The technician holds an SC/APC plug by this sleeve: pushing seats the plug, pulling with at most 20 N frees it. Sizes in mm from R, the face that the socket's catches hold, with the sleeve at its rear stop.

- Housing inside: 5.7 × 5.6, top corners cut 1.0, swelling 0.5° a side behind R. Ridges 7.35 across, 4.05 high, from 0.9 ahead to R; pads 6.8 across, 4.05 high, to 3.6 behind. Side lugs 7.85 across, 2.2 high, rear faces at 3.6. End bars 7.35 across, 5.0 high, to 11.4.
- Boot: at most 6.1 diameter, from 11.4 to 16.8.
- Socket: mouth 6.7 behind R, taking 9.0 × 7.4, corners R0.8–0.9. Key on top, 1.6–1.8 wide, 0.8–1.0 high. Channels 4.05–4.15 high for the catches, 5.4–5.6 for their wings, which need lifting about 1 mm.

Travel 1.5–2.5. Yearly: 1,000,000.

Pulling must lift the catches first and move the housing second. The sleeve is moulded in PBT-GF30, with windows and ramps that open to the two side halves and bores cored from both ends.

- Ramps of 35° rise 1.08 mm and lift the wings; 23° slopes at the front spread the catches going in.
- Front bridges, 1.3 long, then meet the ridges and draw the housing out. They are 7.3 across, just below the ridges, so the catches slide off.
- The side windows end at 5.6, which gives 2.0 of travel to the lugs. The bore behind is 7.4 wide, so the lugs catch by about 0.22 a side. More would strain the walls further as they snap over.
- The section is 8.95 by 7.35, with a key 1.7 wide and 0.9 high. The thicker rear starts at 8.8, so it stays outside the mouth when pushed 2.0 forward.
- Eight grooves, 0.15 deep, give the fingers hold.

The part in FreeCAD (millimetres):

```python
"""Grip."""

import FreeCAD as App
import Part
from FreeCAD import Vector
from math import radians, sin, tan

DRAFT = 0.5
SLOPE = tan(radians(DRAFT))
PLAY = 0.05  # a side, between frame and grip
RIDGE_L = 0.9
RIDGE_W = 7.35
FRAME_W, FRAME_H, FRAME_END = 5.7, 5.6, 11.4
KEY_CHAMFER, CORNER_R = 1.0, 0.2  # top corners cut off: an upturned grip butts on the other two
STOP_H = 2.2
STOP_END = 3.6
STOP_R = 0.3
GRIP_W, GRIP_H, GRIP_R, GRIP_L = 8.95, 7.35, 0.85, 19
BRIDGE_L, BRIDGE_W, BRIDGE_CHAMFER = 1.3, 7.3, 0.2  # lower than the ridges, so that the adapter's catches slide off them
GRIP_FRONT = -RIDGE_L - BRIDGE_L
GRIP_END = GRIP_FRONT + GRIP_L
STROKE = 2.0
HOOK_H, WING_H, VALLEY_W, WINDOW_END = 4.1, 5.5, 6.8, 4.1
LEAD_ANGLE, RELEASE_ANGLE = 23, 35
BEVEL_L, BEVEL_DEPTH = 1.0, 0.25  # eases the window's end, which bends over the frame's lug going on
ROOM_X, ROOM_W, ROOM_R = 4.7, RIDGE_W + PLAY, 0.5  # passes the ridges, and leaves the side walls free to bow over the lugs
KEY_X, KEY_L, KEY_W, KEY_H = 3.6, 3.7, 1.7, 0.9
ADAPTER_MOUTH = 6.7  # of an SC adapter 27.4 long; the standard section reaches this far when the grip is pushed home
MARK_X, MARK_L, MARK_DEPTH = 5.9, 1.0, 0.1  # the low step behind the key is sunk, so that it enters the adapter
STEP_X, REAR_H = ADAPTER_MOUTH + STROKE + 2 * PLAY, 7.9  # the thicker rear begins further back, behind the adapter's mouth
REAR_W = 9.15  # keeps the wall as the bore widens
WAIST_END, WAIST_R = 15.3, 1.5
GROOVE_X, GROOVES, GROOVE_PITCH, GROOVE_W, GROOVE_DEPTH = 9.6, 8, 0.7, 0.4, 0.15
BOOT_ROOM = 6.2


def polygon_face(points, z=0):
    """A face parallel to the XY plane from (x, y) points."""
    corners = [Vector(x, y, z) for x, y in points]
    return Part.Face(Part.makePolygon(corners + corners[:1]))


def turned(points):
    """A solid of revolution about x from (x, diameter) points."""
    profile = polygon_face([(x, d / 2) for x, d in points])
    return profile.revolve(Vector(0, 0, 0), Vector(1, 0, 0), 360)


def outline(corners):
    """A closed wire in the YZ plane from (y, z, corner radius) triples."""
    points = [Vector(0, y, z) for y, z, radius in corners]
    bends = []
    for i, (y, z, radius) in enumerate(corners):
        point = points[i]
        if not radius:
            bends.append([point])
            continue
        back = (points[i - 1] - point).normalize()
        ahead = (points[(i + 1) % len(points)] - point).normalize()
        half = back.getAngle(ahead) / 2
        reach = radius / tan(half)
        middle = point + (back + ahead).normalize() * (radius / sin(half) - radius)
        bends.append([point + back * reach, middle, point + ahead * reach])
    edges = []
    for i, bend in enumerate(bends):
        edges.append(Part.LineSegment(bends[i - 1][-1], bend[0]).toShape())
        if len(bend) == 3:
            edges.append(Part.Arc(*bend).toShape())
    return Part.Wire(edges)


def lofted(sections):
    """A ruled loft through (x, wire) pairs."""
    placed = [wire.translated(Vector(x, 0, 0)) for x, wire in sections]
    return Part.makeLoft(placed, True, True)


def frame_section(play=0):
    """The frame's outline, its top corners cut off as a key."""
    y, z = FRAME_W / 2 + play, FRAME_H / 2 + play
    return outline([(-y, -z, CORNER_R), (y, -z, CORNER_R), (y, z - KEY_CHAMFER, 0), (y - KEY_CHAMFER, z, 0),
                    (KEY_CHAMFER - y, z, 0), (-y, z - KEY_CHAMFER, 0)])


def flare(x, start=-RIDGE_L):
    """What the draft adds to a side between start and x."""
    return (x - start) * SLOPE


def grip_section(width, height, radius, inset=0):
    """A rounded rectangle whose top and bottom have draft from the middle."""
    y, z = width / 2 - inset, height / 2 - inset
    edge = z - y * SLOPE
    r = radius - inset
    return outline([(y, -edge, r), (y, edge, r), (0, z, 0), (-y, edge, r), (-y, -edge, r), (0, -z, 0)])


def room_section(x):
    y = ROOM_W / 2 + flare(x, ROOM_X)
    z = FRAME_H / 2 + PLAY + flare(x)
    return outline([(-y, -z, ROOM_R), (y, -z, ROOM_R), (y, z, ROOM_R), (-y, z, ROOM_R)])


def grip_cores():
    """The room in the grip: round the frame's nose, and round its body and the boot."""
    front = Part.Face(frame_section(PLAY)).extrude(Vector(BRIDGE_L, 0, 0)).translated(Vector(GRIP_FRONT, 0, 0))
    rear = lofted([(x, frame_section(PLAY + flare(x))) for x in (-RIDGE_L, ROOM_X)]).multiFuse([
        Part.makeBox(ROOM_X - WINDOW_END, ROOM_W, HOOK_H, Vector(WINDOW_END, -ROOM_W / 2, -HOOK_H / 2)),
        lofted([(x, room_section(x)) for x in (ROOM_X, GRIP_END)]),
        turned([(FRAME_END, 0), (FRAME_END, BOOT_ROOM), (GRIP_END, BOOT_ROOM + 2 * flare(GRIP_END, FRAME_END)), (GRIP_END, 0)]),
    ])
    return front, rear


def side_cutter(points, height):
    """A prism of the given height, centred on z = 0, and its mirror image on the other side."""
    prism = polygon_face(points, -height / 2).extrude(Vector(0, 0, height))
    return prism.fuse(prism.mirror(Vector(0, 0, 0), Vector(0, 1, 0)))


side, valley, bridge, end = GRIP_W / 2, VALLEY_W / 2, BRIDGE_W / 2, STOP_END + STROKE
crest = GRIP_FRONT + (side - valley) / tan(radians(LEAD_ANGLE))
foot = crest + (side - valley) / tan(radians(RELEASE_ANGLE))
nose, band = (GRIP_W, GRIP_H, GRIP_R), (REAR_W, REAR_H, GRIP_R)
vee = ((-GROOVE_W / 2, 0), (0, GROOVE_DEPTH), (GROOVE_W / 2, 0))
ribs = [(GROOVE_X + i * GROOVE_PITCH + dx, REAR_W, REAR_H, WAIST_R, depth) for i in range(GROOVES) for dx, depth in vee]

# nose, low step, ribbed waist and rear band
stations = ((GRIP_FRONT, *nose), (MARK_X, *nose), (MARK_X + 2 * MARK_DEPTH, GRIP_W, GRIP_H - 2 * MARK_DEPTH, GRIP_R),
            (MARK_X + MARK_L, *nose), (STEP_X, *nose), *ribs, (WAIST_END, *band), (GRIP_END, *band))
grip = lofted([(x, grip_section(*section)) for x, *section in stations])
end_faces = [face for face in grip.Faces
             if min(abs(face.CenterOfMass.x - GRIP_FRONT), abs(face.CenterOfMass.x - GRIP_END)) < 1e-4]
grip = grip.makeChamfer(0.25, [edge for face in end_faces for edge in face.Edges])

# key
key_r, key_y = KEY_W / 2, Vector(0, KEY_W / 2, 0)
key_front, key_rear = [Vector(KEY_X + dx, 0, FRAME_H / 2) for dx in (key_r - KEY_L / 2, KEY_L / 2 - key_r)]
slot = Part.Wire([
    Part.LineSegment(key_front - key_y, key_rear - key_y).toShape(),
    Part.Arc(key_rear - key_y, key_rear + Vector(key_r, 0, 0), key_rear + key_y).toShape(),
    Part.LineSegment(key_rear + key_y, key_front + key_y).toShape(),
    Part.Arc(key_front + key_y, key_front - Vector(key_r, 0, 0), key_front - key_y).toShape(),
])
key = Part.Face(slot).extrude(Vector(0, 0, (GRIP_H - FRAME_H) / 2 + KEY_H))
grip = grip.fuse(key)

# ramps that spread the adapter's catches going in, and lift them on a pull
grip = grip.cut(side_cutter([(GRIP_FRONT, valley), (crest, side), (GRIP_FRONT, side)], WING_H))
grip = grip.cut(side_cutter([(crest, side), (foot, valley), (WINDOW_END, valley), (WINDOW_END, side)], WING_H))

# channels over the bridges, and the stepped windows
channel = [(GRIP_FRONT, side), (GRIP_FRONT, bridge - BRIDGE_CHAMFER), (GRIP_FRONT + BRIDGE_CHAMFER, bridge),
           (-RIDGE_L - BRIDGE_CHAMFER, bridge), (-RIDGE_L, bridge - BRIDGE_CHAMFER), (-RIDGE_L, side)]
grip = grip.cut(side_cutter(channel, HOOK_H))
hook_window = Part.makeBox(WINDOW_END + RIDGE_L, GRIP_W, HOOK_H, Vector(-RIDGE_L, -side, -HOOK_H / 2))
stop_h = STOP_H + 4 * PLAY
stop_window = Part.makeBox(end + RIDGE_L, GRIP_W, stop_h, Vector(-RIDGE_L, -side, -stop_h / 2))
stop_window = stop_window.makeFillet(STOP_R + 2 * PLAY, [edge for edge in stop_window.Edges if edge.BoundBox.YLength > 1])
grip = grip.cut(hook_window.fuse(stop_window))
bevel = [(WINDOW_END, side), (WINDOW_END, side - BEVEL_DEPTH), (end, side - BEVEL_DEPTH), (end + BEVEL_L, side)]
grip = grip.cut(side_cutter(bevel, stop_h))

for core in grip_cores():
    grip = grip.cut(core)

result = grip.removeSplitter()
Part.show(result)
```
